Two lead-acid batteries, each 77 x 181 x 167 mm high and 5.3 kg, stand side by side in the middle of a delivery robot's chassis. Design what locates them on its flat floor. From the centre of the pair, the batteries' own centres lie at x = ±38.75, with their long sides along y. They stand on a 2 mm rubber mat and have a 2 mm foam pad on each of the four outer sides, centred about 12 mm above the floor and 120 mm long.

Chassis walls stand at y = ±100. The batteries must lift straight up and out, and a bar above holds them down. Kerb jolts reach 3 g sideways, or 312 N for the pair. The floor may be damp; 20 robots are built a year.

At 20 a year, a shallow tray in 1.5 mm 5052-H32, laser-cut with four lips bent up, does the job without tooling. Its inside is 158.5 x 185: the two batteries with their 0.5 mm gap, 2 mm of foam all round, and nothing that grips when they are lifted.

The lips are 20 mm high, enough to back the foam pads. With 312 N acting 11 mm above the sheet, a 120 mm length of lip sees 312 x 11 / 45 mm³, about 76 MPa, well under the alloy's yield. They stop 8 mm short of each corner, so neighbouring bends never meet and the corners stay open for water.

Two windows of 50 x 150 take out metal under the middle of each battery, which stands on the rim of its case. The tray has no screw holes: structural tape holds it to the chassis floor, which so stays unpierced there.

The model, in CadQuery:

```python
"""Battery tray."""

import cadquery as cq

SHEET = 1.5
BATTERY_X = 38.75
TRAY_IN, TRAY_LIP, TRAY_WINDOW = (158.5, 185), 20, (50, 150)
UP = (True, True, False)


def bent_sheet(across, along, t):
    """A sheet t thick with a lip bent up at either side in x, with an inside radius of t."""
    outside = (
        cq.Workplane("XY")
        .box(across + 2 * t, along, TRAY_LIP, centered=UP)
        .edges("|Y and <Z")
        .fillet(2 * t)
    )
    inside = (
        cq.Workplane("XY", origin=(0, 0, t))
        .box(across, along, TRAY_LIP, centered=UP)
        .edges("|Y and <Z")
        .fillet(t)
    )
    return outside.cut(inside)


def tray_windows():
    # Each battery stands on the rim of its case
    return (
        cq.Workplane("XY")
        .rarray(2 * BATTERY_X, 1, 2, 1)
        .rect(*TRAY_WINDOW)
        .extrude(SHEET)
        .edges("|Z")
        .fillet(8)
    )


width, length = TRAY_IN
tray = (
    cq.Workplane("XY")
    .box(width - 2 * SHEET, length - 2 * SHEET, SHEET, centered=UP)
    .union(bent_sheet(width, length - 16, SHEET))
    .union(bent_sheet(length, width - 16, SHEET).rotate((0, 0, 0), (0, 0, 1), 90))
    .cut(tray_windows())
)

result = tray
```
